Everything that sets a bench placing machine's accuracy stands on this base. From the cabinet's middle (x) and front (y), M8 bolts hold it to frame pads at x ±377, y 290, 570, 780 and at (-377, 865). It carries gantry posts at x -416 and 364, y 205 and 865 (M8 at y ±50, 6 mm dowels at ±25); feeder plates (M6 at x 20±72 and 20±215, y 308 and 832; dowels at 20±222, y 326 and 814), with valves hanging below them outside y 290 to 850; cameras (M5 at 20±61, 419; M4 at 160±31, 684, body 41 across its corners); conveyor stands (M5 at x -244, -204, 246, 286, y 423), smaller brackets and the earth wire (M4 at -330, 165). Cables drop at (20, 485), (180, 490), (322, 520); tape at y 342 to 381 and its mirror. Drive thrust reaches 1,080 N. Yearly: 200.

One flat plate gives every unit the same reference. I cut it from levelled 18 mm S235 by plasma, then mill and grind both faces to 14.5 mm; 15 mm plate may come half a millimetre thin and bowed by more, so its faces would not clean up. Over the 754 mm between pads its own weight bends it by about 0.09 mm. That sag is constant, so calibration can take it out; a 10 mm plate would sag twice as much.

The plate spans x -440 to 400 and y 140 to 930. Notches 480 mm wide at both ends clear the feeder valves, and two slots let tape fall through. The cable openings are 44 x 20 mm, and a 44 mm hole passes the camera body.

All threads go right through. The posts' M8 screws, 25 mm long through feet 14 mm thick, hold in 11 mm of theirs, 1.4 times the diameter. Dowel holes are 5.98 mm, tight on the pins. Blackening, kept oiled, protects the steel without building up on the ground faces.

The part in CadQuery (millimetres):

```python
"""Bed: x from the cabinet's middle, y from its front, z from the floor."""

from itertools import product as cross
import cadquery as cq


def grid(xs, ys):
    """Every point with one of these x and y."""
    return list(cross(*(v if isinstance(v, (tuple, list)) else (v,) for v in (xs, ys))))


def pm(half, middle=0):
    return (middle - half, middle + half)


def row(first, pitch, count):
    return tuple(first + k * pitch for k in range(count))


def shifted(points, by):
    return [(x + by[0], y + by[1]) for x, y in points]


CLEAR = {2: 2.2, 3: 3.4, 4: 4.5, 5: 5.5, 6: 6.6, 8: 9}
DOWEL_HOLE = 5.98
DEPTH = 1140
MID_Y = DEPTH / 2
SHEET = 1.5
RECESS_DEPTH = 380
FRAME_X = pm(377)
POST_Y = (205, 865)
BED_Z = 295.5
BED = 14.5
BED_TOP = BED_Z + BED
BED_BOLTS = grid(FRAME_X, (290, MID_Y, 780)) + grid(FRAME_X[0], POST_Y[1])  # the bed is shimmed flat on the welded pads; the last takes the Y thrust
BED_X, BED_Y, BED_NOTCH = (-440, 400), (140, 930), 290
ENTRY_WINDOW = (44, 20)
ENTRY_SCREWS = pm(28)
ENTRIES = [(20, 485), (180, 490)]
SIDE_ENTRY = (322, 520)  # stands a quarter turn round
TAPE_SLOT_HALF, TAPE_SLOT_Y = 207, (342, RECESS_DEPTH + SHEET)  # spent tape falls through the bed into an open recess of the cabinet
FEED_X = 20
FEEDER_HALF = 235
FEEDER_BOLTS, FEEDER_DOWELS = grid((-215, -72, 72, 215), 308), grid(pm(222), 326)
BAR_Y = (392, DEPTH - 394)
CAMERA_Y = 419
CAMERA_BOLTS = grid(pm(61), 0)
FINE_CAMERA_AT = (160, 684)
FINE_CAMERA_SCREWS = grid(pm(31), 0)
BAR_STAND_BOLTS = grid(pm(33), -7)
CONVEYOR_Y = 455
RAIL = 10
GUIDE_X = (-240, 250)
WIDTH_SCREW_OFFSET = 32
GUIDE_HOLES = row(527.5, 25, 8)
UPRIGHT = 12
STAND_BOLTS = grid((-4, 36), -22)
SUPPORT_Y = 702
SUPPORT_BOLTS = grid(pm(15), UPRIGHT / 2)
WIDTH_PULLEY_Y = SUPPORT_Y + UPRIGHT + 1
JOCKEY_AT = (-168, WIDTH_PULLEY_Y - 1)
JOCKEY_BOLTS = grid(pm(7), -16)
WIDTH_MOTOR_Y, WIDTH_MOTOR_BOLTS = WIDTH_PULLEY_Y + 52, grid(pm(17), -15)
WIDTH_HOME_AT = (GUIDE_X[1] + 20, 649)  # home sensor for the conveyor's width
Y_BEAM_X = (-416, 364)  # the gantry posts stand this far apart to give the full X travel
POST_BOLTS = pm(50)
POST_DOWELS = pm(25)
BED_EARTH_AT = (-330, 165)


def both_banks(points):
    """The feeder bank's points at the front, and half a turn round at the rear."""
    return [(FEED_X + x, y) for x, y in points] + [(FEED_X - x, DEPTH - y) for x, y in points]


BED_POST_DOWELS = grid(Y_BEAM_X, [y + d for y in POST_Y for d in POST_DOWELS])


def bed_threads():
    """The bed's tapped holes, by size."""
    screw_x = [x + WIDTH_SCREW_OFFSET for x in GUIDE_X]
    entry_screws = [p for x, y in ENTRIES for p in grid([x + d for d in ENTRY_SCREWS], y)]
    entry_screws += grid(SIDE_ENTRY[0], [SIDE_ENTRY[1] + d for d in ENTRY_SCREWS])
    return {
        8: grid(Y_BEAM_X, [y + d for y in POST_Y for d in POST_BOLTS]),
        6: both_banks(FEEDER_BOLTS),
        5: [p for x in GUIDE_X for p in shifted(STAND_BOLTS, (x, CONVEYOR_Y - RAIL))]
        + shifted(CAMERA_BOLTS, (FEED_X, CAMERA_Y))
        + shifted(BAR_STAND_BOLTS, (FEED_X, BAR_Y[1])),
        4: [p for x in screw_x for p in shifted(SUPPORT_BOLTS, (x, SUPPORT_Y))]
        + shifted(WIDTH_MOTOR_BOLTS, (screw_x[1], WIDTH_MOTOR_Y))
        + shifted(FINE_CAMERA_SCREWS, FINE_CAMERA_AT)
        + shifted(JOCKEY_BOLTS, JOCKEY_AT)
        + entry_screws
        + [BED_EARTH_AT],
        3: grid(GUIDE_X, GUIDE_HOLES) + [WIDTH_HOME_AT],
    }


def windows(points, width, height):
    """Round-cornered blocks, as thick as the bed, to cut its openings."""
    return (
        cq.Workplane("XY", origin=(0, 0, BED_Z))
        .pushPoints(points)
        .rect(width, height)
        .extrude(BED)
        .edges("|Z")
        .fillet(7.5)
    )


left, right = pm(FEEDER_HALF + 5, FEED_X)


def at_mouth(edge):
    """Whether an upright edge is an outer corner of a feeder notch."""
    c = edge.Center()
    return min(abs(c.x - x) for x in (left, right)) < 0.1 and min(abs(c.y - y) for y in BED_Y) < 0.1


def end(edge, notch):
    return [(BED_X[0], edge), (left, edge), (left, notch), (right, notch), (right, edge), (BED_X[1], edge)]


part = (
    cq.Workplane("XY", origin=(0, 0, BED_TOP))
    .polyline(end(BED_Y[0], BED_NOTCH) + end(BED_Y[1], DEPTH - BED_NOTCH)[::-1])
    .close()
    .extrude(-BED)
    .edges("|Z")
    .filter(lambda e: not at_mouth(e))
    .fillet(8)
    .edges("|Z")
    .filter(at_mouth)
    .fillet(4)
)

part = part.cut(windows(ENTRIES, *ENTRY_WINDOW))
part = part.cut(windows([SIDE_ENTRY], *ENTRY_WINDOW[::-1]))

slot_y = sum(TAPE_SLOT_Y) / 2
part = part.cut(
    windows([(FEED_X, slot_y), (FEED_X, DEPTH - slot_y)], 2 * TAPE_SLOT_HALF, TAPE_SLOT_Y[1] - TAPE_SLOT_Y[0])
)

part = (
    part.pushPoints([FINE_CAMERA_AT])
    .hole(44)
    .pushPoints(BED_BOLTS)
    .hole(CLEAR[8])
    .pushPoints(both_banks(FEEDER_DOWELS) + BED_POST_DOWELS)
    .hole(DOWEL_HOLE)
)
for m, points in bed_threads().items():
    part = part.pushPoints(points).hole(m)

result = part
```
